- Crank for the two left legs of a walking toy; in another build its edge lifts a wing.
- Datum: crank axis on the body's middle plane, Z outward, Y toward the shaft's flat.
- Shaft: 2 mm steel, ending at Z 8.9, with a flat 0.5 mm from the axis from Z 5.65 outward. The body's flank is at Z 5.5.
- Crank pin at X 0, Y -3.5. It carries link eyes of 3.45 mm bore between Z 11.05 and 15.6.
- A cap closes the pin at Z 15.75, on a peg 1.5 mm across and 2.4 mm long.
- Wing edge: radius rising from 5 to 11 mm over a turn, then a drop, its peak toward +Y, somewhere between Z 7 and 10.5.
- Leg pieces rock nearby, the closest to 11.6 mm from the axis: stay within an 11.5 mm radius.
- 5.2 N mm stalled, so 1.5 N at the pin.
- 100,000 a year.

One ABS moulding can be both wing cam and crank. The snail outline runs from Z 7.3 to 10.2. It is dished from behind to a 1.2 mm face and a rim of about 1.3 mm, since a solid disc 2.9 mm thick would sink and warp.

A 4 mm hub takes the shaft in a D socket, so the cam fits at one angle only. The bore clears the shaft, and four crush ribs, two of them on the flat, take up the play that would otherwise rattle at every step.

The crank pin is a 3.3 mm stud, which gives the links 0.15 mm of play. A 4.8 mm collar at its foot ends at Z 10.9 and keeps the links off the disc. The stud is bored right through for the cap's peg, and that also leaves an even wall of about 0.9 mm.

The model, in CadQuery:

```python
"""Left crank cam."""

from itertools import accumulate
from math import cos, radians, sin, tan
import cadquery as cq

WALL = 1.2
DRAFT = 1.5
GAP = 0.15  # between faces that pass each other
CRUSH, CRUSH_ROOM = 0.14, 0.08  # a press hole lies under its peg across its crush ribs, and over it between them
CRUSH_R, CRUSH_CREST = 0.1, 0.02  # a half round rib with this much off its crest yields at about 12 N a mm: 4 N a mm to push on, and 26 MPa in a stud's wall
PEG_ROOT = 0.15  # radius at the root of a small peg, and chamfer of its hole
STUD_LEAD = 0.35
LEFT = 1
THROW = 3.5
STUD_D, STUD_PEG = 3.3, 1.5  # studs and posts, and the pegs that go into them
CAP_D = 4.8
FLANK = 5.5
LEG_HALF = 2.45
LEG_Z = 8.45
LINK_T = 2.2
LEG_FACE = LEG_Z + LEG_HALF
SHORT_Z = LEG_FACE + GAP + LINK_T / 2
LONG_Z = SHORT_Z + LINK_T + GAP
LONG_END = LONG_Z + LINK_T / 2 + GAP
CAM = [(3.2, 10.1), (2.2, 11.1), (0, 11.2), (-4, 10.4), (-7.3, 8.2), (-9.4, 4.8), (-10, 1), (-9.3, -3), (-7, -6), (-3.5, -7.8), (0.5, -7.9), (4, -6.5), (6.2, -3.7),
       (6.7, -0.5), (5.9, 2), (3.8, 3.7), (2.8, 5.6), (2.9, 8)]
CAM_BACK, CAM_FACE = 7.3, 10.2
CAM_HUB_D = 4
SHAFT_D = 2
SHAFT_HALF = 8.9
SHAFT_FLAT = 0.5
SHAFT_SHOULDER = FLANK + GAP


def headings(spots):
    """The way that a smooth closed curve runs at each of its points."""
    chords = [b - a for a, b in zip(spots, spots[1:] + spots[:1])]
    return [(a * a.Length**-2 + b * b.Length**-2).normalized() for a, b in zip(chords[-1:] + chords[:-1], chords)]


def contour(points, inset=0.0, z=0.0):
    """A smooth closed wire through the counterclockwise points at height z, drawn in by inset."""
    spots = [cq.Vector(x, y, z) for x, y in points]
    normal = cq.Vector(0, 0, 1)
    moved = [spot + normal.cross(way) * inset for spot, way in zip(spots, headings(spots))]
    ring, ways = moved + moved[:1], headings(moved) * 2
    run = [0, *accumulate((b - a).Length for a, b in zip(spots, spots[1:] + spots[:1]))]
    pace = [(q - p).Length / (b - a) for p, q, a, b in zip(ring, ring[1:], run, run[1:])]
    joints = [*range(0, len(spots) - 1, 4), len(spots)]
    return cq.Wire.assembleEdges([
        cq.Edge.makeSpline(ring[a:b + 1], tangents=[ways[a] * pace[a], ways[b] * pace[b - 1]], parameters=run[a:b + 1], scale=False)
        for a, b in zip(joints, joints[1:])
    ])


def pillow(points, height, edge=0.5, base=0.0):
    """Sections of a moulded pad: its wall leaves the base with draft and rounds in to a flat top."""
    last, sections = radians(75), []
    for k in range(6):
        rise, share = height * sin(last * k / 5) / sin(last), (1 - cos(last * k / 5)) / (1 - cos(last))
        sections.append(contour(points, rise * tan(radians(DRAFT)) + share * edge, base + rise))
    return sections


def boss(diameter, tip, root):
    """A round boss with draft, of this diameter at its tip and growing toward its root."""
    height = root - tip
    return cq.Solid.makeCone(diameter / 2, diameter / 2 + height * tan(radians(DRAFT)), height, cq.Vector(0, 0, tip))


def ribbed_hole(peg, depth, lead, at):
    """A press hole down from a point: its bore clears the peg, and three crush ribs alone grip it.

    Lead is the mouth's chamfer, which runs on through the ribs.
    """
    bore, grip = peg + CRUSH_ROOM, peg - CRUSH
    plane = cq.Workplane("XY", origin=at)
    ribs = plane.polarArray(grip / 2 + CRUSH_R - CRUSH_CREST, 0, 360, 3).circle(CRUSH_R).extrude(-depth)
    core = plane.circle(grip / 2).extrude(-depth)
    mouth, deep = bore / 2 + lead, lead + CRUSH
    lead_in = cq.Solid.makeCone(mouth, mouth - deep, deep, cq.Vector(*at), cq.Vector(0, 0, -1))
    return plane.circle(bore / 2).extrude(-depth).cut(ribs).union(core).union(lead_in)


def shaft_socket():
    """A D socket, its flat toward the nose, with two crush ribs on the flat and two opposite."""
    depth = SHAFT_HALF + GAP - SHAFT_SHOULDER
    grip = SHAFT_D - CRUSH
    plane = cq.Workplane("XY", origin=(0, 0, SHAFT_SHOULDER))
    round_ribs = plane.polarArray(grip / 2 + CRUSH_R - CRUSH_CREST, 210, 120, 2).circle(CRUSH_R).extrude(depth)
    core = plane.circle(grip / 2).extrude(depth)
    flat = plane.moveTo(0, SHAFT_FLAT + CRUSH_ROOM / 2 + SHAFT_D / 2).rect(2 * SHAFT_D, SHAFT_D).extrude(depth)
    flat_ribs = (
        plane.pushPoints([(way * SHAFT_D / 4, SHAFT_FLAT - CRUSH / 2 + CRUSH_R) for way in (-1, 1)])
        .circle(CRUSH_R)
        .extrude(depth)
    )
    return (
        plane.circle((SHAFT_D + CRUSH_ROOM) / 2)
        .extrude(depth)
        .cut(round_ribs)
        .union(core)
        .cut(flat)
        .cut(flat_ribs)
    )


def cam_disc(side):
    """The snail cam that lifts a wing in the flying build; here it is the crank. The left and right cams have one outline, and opposite pins."""
    disc = cq.Solid.makeLoft(pillow(CAM, CAM_FACE - CAM_BACK, 0.6, CAM_BACK))
    hollow = cq.Solid.extrudeLinear(contour(CAM[1:], WALL + 0.1, CAM_BACK), [], cq.Vector(0, 0, CAM_FACE - CAM_BACK - WALL))

    pin = cq.Workplane("XY", origin=(0, -side * THROW, CAM_FACE))
    cap = pin.circle(CAP_D / 2).extrude(LEG_FACE - CAM_FACE)
    stud = pin.circle(STUD_D / 2).extrude(LONG_END - CAM_FACE).faces(">Z").chamfer(STUD_LEAD)

    return (
        cq.Workplane(obj=disc)
        .cut(cq.Workplane(obj=hollow))
        .union(cq.Workplane(obj=boss(CAM_HUB_D, SHAFT_SHOULDER, CAM_FACE - 0.5)))
        .cut(shaft_socket())
        .union(cap)
        .union(stud)
        .cut(ribbed_hole(STUD_PEG, 2 * (LONG_END - CAM_FACE), PEG_ROOT, (0, -side * THROW, LONG_END)))
    )


result = cam_disc(LEFT)
```
